Each arm of a small quadcopter carries three 1.1 mm motor wires in a channel that is open below. Design the piece that closes it.

Measure r outward from the craft's axis along the arm, and z from the craft's centre. The arm's underside is at z −20 and is 6 mm wide; its sides lean in by 0.7°. The channel is 3.2 mm wide and 6.2 mm deep. At r 43 each side of the arm has a recess 2.2 mm long and 0.6 mm deep, open at the top, with its floor at z −15.6.

Other parts limit the cover to between r 25 and r 50. Below there is free air. In a 22 g knock, wires and cover together pull with about 0.1 N. It goes on once, by hand, without tools. We use 400,000 a year.

The load is tiny, so the closing decides the shape. A plate 1.1 mm thick and 6 mm wide runs from r 25.5 to 47. Two ribs, 0.7 mm thick, 1.5 mm high and 3 mm apart over their outer faces, sit in the channel to keep the plate in line.

Two hooks at r 43 reach up the arm's sides. Their barbs overlap the recess floors by 0.5 mm, with 0.15 mm of play in height. That play lets the plate tip about its outer end: the inner end can hang 0.7 mm, too little to let a wire out, but the ribs drop by 0.5 to 0.65 mm. At 0.5 mm high they would practically leave the channel; at 1.5 mm, for which the channel has room, at least 0.85 mm stays inside. They are two ribs because a solid block would make the plate 2.6 mm thick there, and it would sink. To pass the arm, a hook 1.2 mm thick bends 0.55 mm over about 4.5 mm, roughly 5 % strain. Conditioned PA6 takes that for a single closing; a brittle plastic would not.

It is injection moulded. The barbs' undersides would normally call for a slide in the tool. I put a 2 × 1.1 mm hole in the plate below each barb instead, so that a blade of the mould can reach it straight. The hook's inner face leans 0.7° away from the arm, to leave the mould's upper half; below the barb that would trap the blade by 0.06 mm. There a strip as wide as the blade leans 0.7° toward the arm instead; it runs parallel to the arm's side and keeps a 0.1 mm gap.

CAD program (CadQuery, mm):

```python
"""Arm cover."""

import math
import cadquery as cq

DRAFT = 0.7
FRAME_Z = -20
ARM_W = 6
CHANNEL_W = 3.2
LATCH_R, LATCH_W, LATCH_WINDOW_W, LATCH_Z, LATCH_DEPTH = 43, 3.6, 1.8, -15.6, 0.65
LATCH_WINDOW_Z, LATCH_WINDOW_DEPTH = -16.6, 0.25  # a recess that is open below
LATCH_BARB_W, LATCH_HOLE = 1.5, (2, 1.1)  # through the hole a tapered blade of the mould reaches the barb
HOOK_Y, CATCH_Z = ARM_W / 2 + 0.1, LATCH_Z + 0.15
COVER_R, COVER_T = (25.5, 47), 1.1
COVER_RIB = (0.7, 1.5)  # thickness, height: it stays in the channel when the plate tips


def slab(x, y, z, draft=0):
    """A block between two values of x, y and z; with draft it narrows toward the second z."""
    return (
        cq.Workplane("XY", origin=(sum(x) / 2, sum(y) / 2, z[0]))
        .rect(abs(x[1] - x[0]), abs(y[1] - y[0]))
        .extrude(z[1] - z[0], taper=draft)
    )


def about(middle, size):
    return middle - size / 2, middle + size / 2


inner, hook, catch, tip = HOOK_Y, 1.2, CATCH_Z, LATCH_Z + 1.5
lean = (catch - FRAME_Z) * math.tan(math.radians(DRAFT))
plate_z = (FRAME_Z - COVER_T, FRAME_Z)
rib = CHANNEL_W / 2 - 0.1
barb = ARM_W / 2 - LATCH_DEPTH + 0.1

cover = slab(COVER_R, about(0, ARM_W), plate_z)
cover = cover.union(slab(about(LATCH_R, LATCH_W), about(0, 2 * (inner + hook)), plate_z))
for side in (1, -1):
    # locates in the channel
    cover = cover.union(slab(
        (COVER_R[0] + 1, COVER_R[0] + 6),
        (side * (rib - COVER_RIB[0]), side * rib),
        (FRAME_Z, FRAME_Z + COVER_RIB[1]),
        DRAFT,
    ))
    cover = cover.union(slab(
        about(LATCH_R, LATCH_W), (side * inner, side * (inner + hook)), (FRAME_Z, tip), DRAFT
    ))
    profile = [(inner + 0.3, catch), (inner + 0.3, tip), (inner, tip), (barb, catch + 0.3), (barb, catch)]
    cover = cover.union(
        cq.Workplane("YZ", origin=(LATCH_R, 0, 0))
        .polyline([(side * y, z) for y, z in profile])
        .close()
        .extrude(LATCH_BARB_W / 2, both=True)
    )
    # Under the barb a strip of the hook leans toward the arm, so that the mould's blade can draw down
    cover = cover.union(
        cq.Workplane("XY", origin=(LATCH_R, 0, FRAME_Z))
        .moveTo(0, side * (inner + 0.15))
        .rect(LATCH_HOLE[0], 0.3)
        .workplane(offset=catch - FRAME_Z)
        .moveTo(0, side * (inner + (0.3 - lean) / 2))
        .rect(LATCH_BARB_W, 0.3 + lean)
        .loft(ruled=True)
    )
    cover = cover.cut(slab(
        about(LATCH_R, LATCH_HOLE[0]), (side * (inner - LATCH_HOLE[1]), side * inner), plate_z
    ))
    cover = cover.cut(slab(
        about(LATCH_R, LATCH_WINDOW_W),
        (side * (inner + hook - LATCH_WINDOW_DEPTH), side * ARM_W),
        (FRAME_Z - COVER_T, LATCH_WINDOW_Z),
        DRAFT,
    ))

result = cover
```
